- Job: to hold a grapple's 70 mm head pin in place, so that it neither slides out nor turns.
- The pin leaves the outer face of a 30 mm ear and reaches 52 mm beyond it. A plain 17.5 mm hole for an M16 bolt crosses the pin 23 mm from that face.
- The ear ends in a radius of 84 mm about the pin.
- Load: the pin carries 90 kN, and the link that swings on it tries to drag it round. With a friction of 0.15, that is 0.47 kNm.
- The pin is drawn in the yard with hand tools whenever the link comes off for transport.
- Exposed to rain and to knocks against wagons.
- 120 a year.

Removal with hand tools suggests one through bolt, and a bolt needs something solid to cross. This is a ring turned from S355 and welded to the ear, 115 mm outside, 70 mm in the bore and 46 mm long.

A 17.5 mm hole runs right across its middle, 23 mm from the ear, in line with the pin's. The drag of 0.47 kNm puts 6.7 kN on each side of the bolt. Over a wall of 22.5 mm that is 19 MPa on the hole, so it won't wear oval quickly.

The length leaves about 14 mm of steel on each side of the hole, and 6 mm of pin outside for a hammer. The diameter stays 26 mm inside the ear's edge. This leaves room for the weld and lets the ear take knocks from above.

The model, in CadQuery:

```python
"""Head collar."""

import cadquery as cq

LEAD = 1                            # lead-in chamfer
CLEARANCE = {8: 9, 10: 11, 12: 13.5, 16: 17.5, 20: 22}
HEAD_PIN_D = 70
HEAD_COLLAR_D = 115
HEAD_COLLAR_L = 46
BIG_CROSS_BOLT = 16


def sleeve(outer, bore, length, lead=LEAD):
    piece = cq.Workplane("XY").circle(outer / 2)
    if bore:
        piece = piece.circle(bore / 2)
    piece = piece.extrude(length)
    if lead:
        piece = piece.edges("%CIRCLE").chamfer(lead)
    return piece


def cross_hole(diameter, height, reach):
    """A hole along x through a collar or pin."""
    return (
        cq.Workplane("YZ", origin=(0, 0, height))
        .circle(diameter / 2)
        .extrude(reach, both=True)
    )


outer = HEAD_COLLAR_D
bore = HEAD_PIN_D
length = HEAD_COLLAR_L
bolt = BIG_CROSS_BOLT

result = sleeve(outer, bore, length).cut(cross_hole(CLEARANCE[bolt], length / 2, outer))
```
